Lever for the diving planes of a model submarine, in the flooded bow, fresh water. It turns a 4 mm stainless cross shaft through 30 degrees each way.

Datum: the shaft's axis, with the planes level. The lever's pin must stand 14 mm straight below, so that the planes follow the servo one to one. There a bought clevis takes hold, with a slot 2.2 mm wide, cheeks 6 mm wide overall, and a 3 mm pin. The shaft has a flat 0.4 mm deep and 5 mm long that faces forward; its middle lies 3.5 mm to port of the slot's middle. Only from ahead can a key reach in, before the nose goes on.

The link runs aft from there, rising about 8 degrees. It pushes and pulls with 21 N in the middle and up to 25 N at the ends of its travel, so the shaft gets 0.3 N m. One a boat, 25 boats a year.

An arm on a round hub does this, milled from brass C360, with both holes reamed so that the planes have little play.

The arm is 2 mm thick, which leaves 0.1 mm on each side in the clevis. Its end is 6 mm across round a 3.05 mm hole: 25 N on the 5.9 mm² beside the hole is 4.2 MPa, so thickness follows the slot, not the load.

The hub is 12 mm across and leaves the clevis 5 mm of clearance with the planes level, and 2 mm when the pin has swung fully forward. The flat's middle lies 3.5 mm from the arm's, which puts the M3 grub screw 4.5 mm up from the arm's outer face. The hub is 7.5 mm high, to close round that thread. The screw points forward, square to the arm, where the key can reach it. On the flat it also sets the lever's angle to the planes.

The model, in FreeCAD:

```python
"""Plane lever. The shaft's axis is z, which runs to port from the arm's outer face; x runs down to the pin, and -y is forward."""

import math
import FreeCAD as App
import Part
from FreeCAD import Vector

SLIP = 0.05
SHAFT_D = 4
ARM_T = 2
LEVER_TIP_D = 6
HORN_R = 14
PLANE_HUB_D, PLANE_HUB_H, PLANE_HUB_SCREW = 12, 7.5, 4.5  # the lever's grub screw points forward
CLEVIS_PIN_D = 3


def polar(radius, angle):
    return radius * math.cos(math.radians(angle)), radius * math.sin(math.radians(angle))


def lever_plan(reach, hub_d):
    lean = math.degrees(math.asin((hub_d - LEVER_TIP_D) / 2 / reach))
    hx, hy = polar(hub_d / 2, 90 - lean)
    tx, ty = polar(LEVER_TIP_D / 2, 90 - lean)
    hub_top, hub_bottom = Vector(hx, hy, 0), Vector(hx, -hy, 0)
    tip_top, tip_bottom = Vector(reach + tx, ty, 0), Vector(reach + tx, -ty, 0)
    outline = [
        Part.Arc(hub_top, Vector(-hub_d / 2, 0, 0), hub_bottom),
        Part.LineSegment(hub_bottom, tip_bottom),
        Part.Arc(tip_bottom, Vector(reach + LEVER_TIP_D / 2, 0, 0), tip_top),
        Part.LineSegment(tip_top, hub_top),
    ]
    return Part.Face(Part.Wire([curve.toShape() for curve in outline]))


def lever(reach, tip_hole, hub_h, hub_d):
    """An arm along +x on a round hub."""
    arm = lever_plan(reach, hub_d).extrude(Vector(0, 0, ARM_T))
    arm = arm.fuse(Part.makeCylinder(hub_d / 2, hub_h)).removeSplitter()
    return arm.cut(Part.makeCylinder(tip_hole / 2, ARM_T, Vector(reach, 0, 0)))


arm = lever(HORN_R, CLEVIS_PIN_D + SLIP, PLANE_HUB_H, PLANE_HUB_D)
arm = arm.cut(Part.makeCylinder((SHAFT_D + SLIP) / 2, PLANE_HUB_H))
arm = arm.cut(Part.makeCylinder(3 / 2, PLANE_HUB_D, Vector(0, 0, PLANE_HUB_SCREW), Vector(0, -1, 0)))

result = arm.removeSplitter()
Part.show(result)
```
